- Four of these stand on the floor plate of an indoor robot and hold up a thin steel plate with the top flange of its plastic shell.
- Height between the seats: 157.3 mm.
- Below: floor plate 6.35 mm thick, with a 5.5 mm hole; an M5 x 16 screw comes up through it.
- Above: 1.52 mm steel and 2.8 mm plastic; an M5 x 12 screw comes down through both. It is undone whenever the shell is removed, by a driver from above.
- Free room: 20 mm all round the axis.
- Load: about 10 N of weight on each; the shell is not part of the robot's load path.
- 800 a year.

With 10 N to carry, the seats and threads decide this part, not strength. A plain length of 16 mm 6061-T6 bar needs only facing, chamfering and tapping at both ends on the lathe, with no work on its outside.

The length is 157.3 mm, so that all four shell seats lie level.

The lower screw enters 16 - 6.35 = 9.7 mm and the upper one 12 - 4.3 = 7.7 mm. Both threads are 12 mm deep, so neither screw reaches the end before it clamps. 7.7 mm is one and a half diameters of M5, which suits an aluminium thread that is used again at each service.

The 16 mm bar leaves 5.5 mm of metal round each thread and a broad ring for the thin plate to lie on. The ends have 0.5 mm chamfers.

The part in CadQuery (millimetres):

```python
"""Skirt post."""

import math
import cadquery as cq

SKIRT_TOP = 190
SKIRT_T = 2.8  # what forming leaves of a 5 mm sheet
SLOT_PLATE_T = 1.52
POST_D = 16
POST_THREAD = 12
FLOOR_Z = 22
FLOOR_T = 6.35
FLOOR_TOP = FLOOR_Z + FLOOR_T
PITCH = {3: 0.5, 4: 0.7, 5: 0.8, 6: 1, 8: 1.25, 10: 1.5}


def tapped(d, depth):
    """A blind tapped hole from z = 0 down: thread, three pitches of core hole and the drill's point."""
    core, floor = (d - PITCH[d]) / 2, depth + 3 * PITCH[d]
    return (
        cq.Workplane("XZ")
        .polyline([(0, 0), (d / 2, 0), (d / 2, -depth), (core, -depth), (core, -floor), (0, -floor - core / math.tan(math.radians(59)))])
        .close()
        .revolve(360, (0, 0), (0, 1))
    )


POST_L = SKIRT_TOP - SKIRT_T - SLOT_PLATE_T - FLOOR_TOP

hole = tapped(5, POST_THREAD)

post = (
    cq.Workplane("XY")
    .circle(POST_D / 2)
    .extrude(POST_L)
    .edges("%CIRCLE")
    .chamfer(0.5)
    .cut(hole.translate((0, 0, POST_L)))
    .cut(hole.rotate((0, 0, 0), (1, 0, 0), 180))
)

result = post
```
